Behind the tinted visor of a toy robot's helmet, this part holds the eyes and keeps the visor in place. Positions are (across, up) from midway between the eyes; depths are from the helmet's upright axis.

- Two 3 mm LEDs at (±5.3, 0) look forward. Their flanges are 1 mm thick and rest on a circuit board whose front face is 4.7 mm forward and whose lower edge is at −6.
- The visor's side edges end 7 mm forward. The helmet's opening for it spans ±14.3 across and −11.2 to 8.3 in height; behind the opening's edge, the visor's lip reaches 1.2 mm farther all round.
- Two helmet bosses of 4.6 mm end 5.8 mm forward at (±5.4, 11.2), for 2.3 mm screws that hold the board too.
- Another boss passes through at (0, 13.5).
- The helmet's two lower screws are at (±11.3, −13.5). Their 4.6 mm bosses end 2 mm forward; the tubes behind them are 7.2 mm across and widen to 7.5 mm at the speaker's rim.
- A speaker of 23 mm is fixed in the helmet's rear, centred at (0, −2); its rim starts 8 mm behind the axis.
- A thumb pushes on the visor with up to 50 N.
- Only the eyes should be seen through the visor.
- 100,000 a year.

Seen through the visor, this part is the robot's dark face, so I mould it in black ABS with no paint. A plate 1.3 mm thick reaches 0.8 mm beyond the visor's opening, so it backs the lip at the sides.

The LEDs stand in 3.1 mm holes, each in an oval surround raised by 1.5 mm. Behind the plate there is exactly 1 mm for their flanges before the board.

The only bosses for this part are above the eyes; the two below carry the helmet's own screws. Two lugs, 1.1 mm thick, lie between the upper pair and the board, so one pair of screws holds both. A notch between the lugs clears the third boss.

With screws at the top alone, a thumb on the visor would tip the lower edge back. Two 3 mm props therefore run 13.5 mm back from (±8.6, −8.6) and stop 0.2 mm short of the speaker's rim. If they take all 50 N, each sees under 10 MPa, even at its rounded tip. They pass below the circuit board, 0.5 mm clear of the lower screws' tubes, and are drafted, so they leave the mould cleanly.

The part in build123d (millimetres):

```python
"""Eye holder. The dark face behind the visor. Both LEDs stand in it, and it keeps the visor in; two props reach back to the speaker's rim.

y runs back from the helmet's upright axis, and z up from the floor under the robot; the eyes are at z = 159."""

import math
from build123d import *

RIB = 1.1
DRAFT = 1
BORE_DRAFT = 0.7
RUN = 0.2
CLEAR_D = 2.5
BOSS_D = 4.6
VISOR = [(6.5, 147.8, 12), (14.6, 153.6, 2), (11.2, 167.4, 0.8), (5, 166.2, 10)]
VISOR_BACK_Y = -7
EYE_X, EYE_Z, LED_D, LED_FLANGE, EYE_PLATE, EYE_LUG_R = 5.3, 159, 3, 1, 1.3, 2.4  # 3 mm LEDs
EYE_SCREWS, EYE_BOARD_Y = [(-5.4, 170.2), (5.4, 170.2)], VISOR_BACK_Y + EYE_PLATE + LED_FLANGE
EYE_SEAT_Y = EYE_BOARD_Y - RIB
EYE_NOTCH = (2.7, 169.8)
EYE_PROP, EYE_PROP_D = (8.6, 150.4), 3
SPEAKER_Y = 10
SPEAKER_RIM = 2


def level(axis, at=0):
    """The sketch plane across an axis. Its coordinates are (y, z), (x, z) or (x, y)."""
    return {"x": Plane.YZ.offset(at), "y": Plane.XZ.offset(-at), "z": Plane.XY.offset(at)}[axis]


def lean(depth, slope=BORE_DRAFT):
    """How far a drafted wall leans over its depth."""
    return abs(depth) * math.tan(math.radians(slope))


def both(half):
    """A whole outline from its half."""
    return [*half, *((-u, *rest) for u, *rest in reversed(half))]


def rect(u0, u1, v0, v1, radius=0):
    return [(u0, v0, radius), (u1, v0, radius), (u1, v1, radius), (u0, v1, radius)]


def outline(corners, inset=0):
    """A sketch through corners (u, v) or (u, v, radius), moved inward by inset."""
    points = [Vector(*corner[:2]) for corner in corners]
    way = math.copysign(1, sum(p.cross(q).Z for p, q in zip(points, points[1:] + points[:1])))
    moved, radii = [], []
    for before, here, after, corner in zip(points[-1:] + points, points, points[1:] + points[:1], corners):
        a, b = (Vector(0, 0, way).cross(side.normalized()) for side in (here - before, after - here))
        moved.append(here + (a + b) * (inset / (1 + a.dot(b))))
        radius = corner[2] if len(corner) > 2 else 0
        radii.append(radius and max(radius - inset * math.copysign(1, a.cross(b).Z * way), 0.5))
    with BuildSketch() as sketch:
        with BuildLine():
            FilletPolyline(*(moved if way > 0 else moved[::-1]), radius=radii if way > 0 else radii[::-1], close=True)
        make_face()
    return sketch.sketch


def slot(centre, length, width, angle=0):
    with BuildSketch() as sketch:
        with Locations(centre):
            SlotOverall(length, width, rotation=angle)
    return sketch.sketch


def pad(axis, shape, start, end, inset=0, edge=0, slope=DRAFT):
    """Corners or a sketch, raised along an axis from start to end with draft and a rounded top edge. With inset: the room inside it."""
    with BuildPart() as part:
        extrude(outline(shape, inset) if isinstance(shape, list) else shape, amount=abs(end - start) - inset, dir=(0, 0, 1))
        if slope:
            draft(part.faces().sort_by(Axis.Z)[1:-1], Plane.XY, slope)
        if edge - inset > 0.25:
            fillet(part.faces().sort_by(Axis.Z)[-1].edges(), edge - inset)
        if (end > start) == (axis == "y"):
            mirror(about=Plane.XY, mode=Mode.REPLACE)
    return level(axis, start) * part.part


def peg(axis, centre, diameter, start, end, inset=0, edge=0, slope=0):
    """A round pad."""
    radius, top = diameter / 2 - inset, end - math.copysign(inset, end - start)
    narrow = radius - lean(top - start, slope)
    return turned(axis, centre, [(0, start), (radius, start), (narrow, top, max(edge - inset, 0)), (0, top)])


def bore(axis, centre, diameter, mouth, end, lead=0.25):
    """A straight hole with a lead-in chamfer."""
    radius, throat = diameter / 2, mouth + math.copysign(lead, end - mouth)
    return turned(axis, centre, [(0, mouth), (radius + lead, mouth), (radius, throat), (radius, end), (0, end)])


def prism(axis, corners, start=-100, end=100, inset=0):
    """An outline run straight through."""
    return pad(axis, outline(corners, inset), start, end, slope=0)


def turned(axis, centre, corners):
    """A body of revolution from corners (radius, place along the axis)."""
    with BuildPart() as part:
        revolve(Plane.XZ * outline([(r, -h if axis == "y" else h, *rest) for r, h, *rest in corners]), Axis.Z)
    return level(axis).location * Pos(*centre) * part.part


def mirrored(piece):
    with BuildPart() as part:
        mirror(piece, about=Plane.YZ)
    return part.part


def pair(feature):
    """A feature of the left side, and its twin on the right."""
    return [feature, mirrored(feature)]


def eye_lug_step():
    """The helmet's two bosses stand in it."""
    return prism("y", rect(-9, 9, EYE_SCREWS[0][1] - BOSS_D / 2 - RUN, 200), VISOR_BACK_Y - 1, EYE_SEAT_Y)


def eye_lugs(low, base=0):
    """Two screw lugs with the notch between them, down to a height; z is measured from base."""
    (x, z), (notch, floor) = EYE_SCREWS[1], EYE_NOTCH
    half = [(x + EYE_LUG_R, low, 1), (x + EYE_LUG_R, z + EYE_LUG_R, 2.2), (notch, z + EYE_LUG_R, 1), (notch, floor, 1)]
    return both([(u, v - base, radius) for u, v, radius in half])


back = VISOR_BACK_Y + EYE_PLATE
with BuildPart() as part:
    add(pad("y", outline(both(VISOR), -0.8), VISOR_BACK_Y, back))
    add(pad("y", eye_lugs(EYE_SCREWS[0][1] - 4), VISOR_BACK_Y, EYE_BOARD_Y))
    add(eye_lug_step(), mode=Mode.SUBTRACT)
    add(pair(peg("y", EYE_PROP, EYE_PROP_D, back, SPEAKER_Y - SPEAKER_RIM - RUN, edge=0.4, slope=BORE_DRAFT)))
    for x in (EYE_X, -EYE_X):
        add(pad("y", slot((x, EYE_Z), 8.5, 5.6, 90), VISOR_BACK_Y, VISOR_BACK_Y - 1.5, edge=0.6))
        add(bore("y", (x, EYE_Z), LED_D + 0.1, back, VISOR_BACK_Y - 2, 0.15), mode=Mode.SUBTRACT)
    add([peg("y", at, CLEAR_D, VISOR_BACK_Y - 1, VISOR_BACK_Y + 3) for at in EYE_SCREWS], mode=Mode.SUBTRACT)

result = part.part
```
